Background: a slim floor cabinet holds the electronics beside a hydraulic pedestal. This part is its back, carries the circuit cards and is what the cabinet is lifted by.

Requirements, with heights from the floor:

- Stands on a foot plate whose top is at 6 mm, and is welded to it.
- Two side walls, 8 mm thick and 200 mm apart inside, reach from 6 to 400 mm and are welded to its front. A roof closes them at 400 mm.
- Three cards, 160 mm wide and 100 mm high, each on four M4 screws at 148 × 88 mm, with 10 mm spacers.
- Cable entries of 32 mm come through the side walls at 40 mm; leads rise from there to the cards.
- One person lifts the finished cabinet, about 12 kg, with one hand.
- 24 a year, indoors.

The plate has to hold threads, take welds and serve as a handle. A flat piece of 6 mm S235, cut by laser, can do all three. The M4 threads are tapped straight into it with no nuts behind.

It is 216 mm wide, level with the outsides of the side walls. The cards sit one above another with centres at 115, 225 and 335 mm. That leaves 10 mm between them, and the lowest edge is at 65 mm, above the 32 mm cable entries.

Above the roof the plate narrows to an ear, 70 mm wide at its top, 500 mm from the floor. A slot there takes four fingers. It is 100 mm wide and 40 mm high, with corners of 15 mm radius and its middle 445 mm from the floor. That leaves 35 mm of steel over the slot and 14 mm beside it, which is lightly loaded under 120 N. A 30 mm hole would serve the steel as well, but not the hand: it lets in only a finger or two, and the whole 120 N would hang on them from a bare 6 mm edge. A rubber edge trim, 120 mm long, covers the slot's upper edge and both upper corners. It is glued on once the cabinet is welded and painted.

The ear adds about 0.5 kg and the edge trim, but no weld, because it is part of the same cut.

CAD program (CadQuery, mm):

```python
"""Cabinet plate."""

import cadquery as cq

SIDES = (1, -1)


def corners(dx, dy, x=0, y=0):
    return [(x + i * dx, y + j * dy) for i, j in ((1, 1), (-1, 1), (-1, -1), (1, -1))]


BOX_END_T = 8
CABINET_T = 6
CABINET_BACK = 3245
CABINET_HALF = 100
CABINET_TOP = 400
CABINET_EAR = (35, 500)
CABINET_OUTER = CABINET_HALF + BOX_END_T
CABINET_CARDS = [115 + 110 * k for k in range(3)]
CARD_HOLES = [p for z in CABINET_CARDS for p in corners(74, 44, y=z)]
CARD_TAP = 4
CABINET_GRIP = CABINET_EAR[1] - 55  # the middle of the hand's slot; a rubber trim covers its upper edge

outline = [
    (s * y, z)
    for s in SIDES
    for y, z in ((CABINET_OUTER, CABINET_T), (CABINET_OUTER, CABINET_TOP), CABINET_EAR)[::s]
]

# it is lifted by its ear
grip = (
    cq.Workplane("YZ", origin=(CABINET_BACK, 0, CABINET_GRIP))
    .rect(100, 40)
    .extrude(-CABINET_T)
    .edges("|X")
    .fillet(15)
)

plate = (
    cq.Workplane("YZ", origin=(CABINET_BACK, 0, 0))
    .polyline(outline)
    .close()
    .extrude(-CABINET_T)
    .cut(grip)
    .pushPoints(CARD_HOLES)
    .circle(CARD_TAP / 2)
    .cutBlind(-CABINET_T)
)

result = plate
```
